- Job: ties the two long side beams of a treadmill frame together. Six per machine, 720 a year, all alike.
- Beams: inner faces 798 mm apart. The member is welded between them, level with their underside, which is the height datum.
- Above: the belt's returning run passes 69 mm over the datum and must not touch. Nor must the motor's drive belt, which crosses one of the front members 65 mm over the datum at its lowest. The rear roller's brackets stand 66 mm over the datum, above the ends of the rearmost member.
- Cables run lengthwise through three of the six, 37 mm in from each beam. They pass in bought flanged sleeves, 25 mm outside and 50 mm long.
- Brackets for a motor and a screen pole are welded to the front ones.
- Load: a column bolted to one beam twists it with 520 N m. The two nearest members share this, so each weld sees 260 N m of bending.
- Indoors, dry.

The member works in bending at its ends and has to weld easily, so it is a sawn length of S235 rectangular tube, drilled in a jig.

- **Section:** 50 wide, 60 high, 4 mm wall. The height leaves 9 mm under the running belt, 6 mm under the roller's brackets and 5 mm under the drive belt, so it can't grow much. The width equals the cable sleeve's length, so its flange and far end both sit at a wall.
- **Strength:** the section modulus is about 12,400 mm³ with its rounded corners, so 260 N m gives 21 MPa. That leaves plenty for the welds.
- **Length:** 798 mm, cut square to fit between the beams.
- **Cable holes:** 25 mm through both side walls, 37 mm from each end and at mid-height. Bending stress is lowest there, and a hole costs under 3% of the stiffness.

All six get the holes, though only three use them. One part number then fits every place in the welding jig.

CAD program (build123d, mm):

```python
"""Cross tube."""

from build123d import *

DECK_HALF = 452
SKIRT_T = 3
BEAM_W = 50
BEAM_IN = DECK_HALF - SKIRT_T - BEAM_W
CROSS_W = 50
CROSS_Z = (27, 87)
DUCT_D = 25
DUCT_Y = 362
X, Y, Z = Vector(1, 0, 0), Vector(0, 1, 0), Vector(0, 0, 1)
ADD, CUT = Mode.ADD, Mode.SUBTRACT


def both(half, middle=0):
    return middle - half, middle + half


def seat(origin, z=Z, x=None):
    return Location(Plane(origin, x_dir=x, z_dir=z))


def rect(xs, ys, radius=0):
    with BuildSketch() as sketch:
        with Locations((sum(xs) / 2, sum(ys) / 2)):
            size = abs(xs[1] - xs[0]), abs(ys[1] - ys[0])
            RectangleRounded(*size, radius) if radius else Rectangle(*size)
    return sketch.sketch


def prism(sketch, axis, span, mode=ADD):
    """A sketch drawn in (y, z), (x, z) or (x, y), extruded along axis from one end of span to the other."""
    plane = Plane.YZ if axis is X else Plane.XZ if axis is Y else Plane.XY
    extrude(Pos(axis * min(span)) * (plane * sketch), abs(span[1] - span[0]), dir=axis, mode=mode)


def box_tube(us, vs, wall, axis, span, radius=None):
    radius = 2 * wall if radius is None else radius
    prism(rect(us, vs, radius), axis, span)
    prism(rect((us[0] + wall, us[1] - wall), (vs[0] + wall, vs[1] - wall), radius - wall), axis, span, CUT)


def pegs(d, length, points, way=Z, mode=ADD):
    with Locations(*[seat(p, way) for p in points]):
        Cylinder(d / 2, length, align=(Align.CENTER, Align.CENTER, Align.MIN), mode=mode)


def holes(d, depth, points, way=Z):
    pegs(d, depth, points, way, CUT)


half, height = CROSS_W / 2, CROSS_Z[1] - CROSS_Z[0]
with BuildPart() as part:
    box_tube(both(half), (0, height), 4, Y, both(BEAM_IN))
    holes(DUCT_D, CROSS_W, [(-half, y, height / 2) for y in both(DUCT_Y)], X)

result = part.part
```
